Two of these lie fore and aft under the cabinet frame of a hospital robot and pass its weight to the base; 400 a year.

Measured along the part from the drive axle, rearward positive:
- Posts 25 mm square stand on it, centred at -277.5 and 266.5, and are welded to it.
- Round risers 20 mm across carry it at -135 and 135. An M8 x 60 socket screw goes down through each riser into the base. It needs 57 mm below the part's underside, and its head is 13 mm across.
- The posts' feet are 25 mm above the risers' tops.
- Each post brings down up to 350 N, bumps included.
- The frame is welded from aluminium and must stay light. Holes have to line up after welding.

Between riser and post the rail is a cantilever, 142.5 mm long at the front. 350 N there makes 50 N·m. I take 25 mm square 6063-T6 tube with a 3 mm wall, sawn to 569 mm so that its ends finish flush with the posts.

The screw should not squeeze the tube flat, so its head sits inside, on the lower wall. That wall has a 9 mm hole; the upper wall has a 15 mm one, through which head and key pass. With 3 mm of wall under the head, the 60 mm screw keeps its 57 mm below.

These holes make the weakest section, right over the riser. They leave about 940 mm³ of section modulus, so the stress is 53 MPa. The holes lie well away from the welds, where the alloy keeps its strength. They are drilled in a jig once the frame is welded, because welding pulls the posts and would move holes made earlier.

CAD program (FreeCAD, mm):

```python
"""Bottom rail. Its z runs rearward from its middle, 5.5 ahead of the drive axle; +X is up, so RIGHT is the upper wall and LEFT the lower."""

import FreeCAD as App
import Part
from FreeCAD import Vector

SPEAKER_Y = -277.5
LEFT = Vector(-1, 0, 0)
RIGHT = Vector(1, 0, 0)
CLEAR = {3: 3.4, 4: 4.5, 5: 5.5, 6: 6.6, 8: 9}
TUBE, TUBE_WALL, TUBE_R, FRAME_FRONT, FRAME_BACK = 25, 3, 0.5, SPEAKER_Y, 266.5
COLUMN_Y = 135


def tube(length, holes=(), size=TUBE, wall=TUBE_WALL):
    """Square tube along z, about its middle. A hole is (diameter, z, the way that its wall faces)."""
    outer = Part.makeBox(size, size, length, Vector(-size / 2, -size / 2, -length / 2))
    corners = [e for e in outer.Edges if abs(e.Vertexes[0].Z - e.Vertexes[1].Z) > length / 2]
    outer = outer.makeFillet(TUBE_R, corners)
    bore = size - 2 * wall
    inner = Part.makeBox(bore, bore, length, Vector(-bore / 2, -bore / 2, -length / 2))
    length_of_tube = outer.cut(inner)
    for d, z, way in holes:
        length_of_tube = length_of_tube.cut(Part.makeCylinder(d / 2, size, Vector(0, 0, z), way))
    return length_of_tube


RAIL_L, RAIL_MID = FRAME_BACK - FRAME_FRONT + TUBE, (FRAME_BACK + FRAME_FRONT) / 2

result = tube(RAIL_L, [(d, y - RAIL_MID, way) for y in (-COLUMN_Y, COLUMN_Y) for d, way in ((CLEAR[8], LEFT), (15, RIGHT))])
Part.show(result)
```
